Seal the joint between a servo motor's rear shield and its encoder cover. Sizes are from the motor's axis, in the plane of the joint.

- The cover's rim is a circle of 46 mm radius joined to an upright tower, 54 mm wide, that ends 64 mm above the axis. Its wall is at least 3.5 mm thick.
- The shield offers a flat machined face there, and a round spigot of 42.3 mm radius inside the rim.
- Metal bosses outside the joint stop the cover, which leaves a gap of 1.2 mm. The four screws are out there too.
- Coolant and oil splash, IP65, up to about 90 °C.
- The cover comes off for service, and the seal should stay in place on the shield meanwhile.
- 6,000 a year.

Both faces are flat and the gap is fixed at 1.2 mm, so a gasket cut from sheet is enough. Nitrile stands oil and coolant. At 1.5 mm thick it is squeezed by 0.3 mm, a fifth, whatever the screws' torque.

It follows the rim's keyhole outline as a closed band 3 mm wide. The outer edge lies 0.5 mm inside the rim's edge, and 1 mm at the tower's top, so the rubber has room to spread. Squeezed to 1.2 mm, the band grows to about 3.75 mm. Round the body there are 3.7 mm between the spigot and the rim's edge, so there the rubber may just show, which does no harm. Round the body the inner edge has a radius of 42.5 mm, just over the spigot, which centres the gasket as it is laid down.

The screws are outside the seal, so it needs no holes. The sheet is self-adhesive and stays on the shield when the cover comes off. A steel-rule die cuts it.

The part in OpenSCAD (millimetres):

```openscad
// Cover gasket.

$fn = 192;

GASKET_T = 1.5;
COVER_R = 46;
COVER_WALL = 3.5;
COVER_GASKET_W = 3;
TOWER_W = 54;
TOWER_TOP = 64;
eps = 0.01;

// The outline of the cover's rim: a round body with a tower.
module keyhole(inset = 0, top = TOWER_TOP, corner = 3) {
    circle(r = COVER_R - inset);
    translate([0, top / 2])
        offset(r = corner)
            square([TOWER_W - 2 * inset - 2 * corner, top - 2 * corner], center = true);
}

difference() {
    linear_extrude(height = GASKET_T)
        keyhole(COVER_WALL - COVER_GASKET_W, TOWER_TOP - 1);
    translate([0, 0, -eps])
        linear_extrude(height = GASKET_T + 2 * eps)
            keyhole(COVER_WALL, TOWER_TOP - 1 - COVER_GASKET_W, 2);
}
```
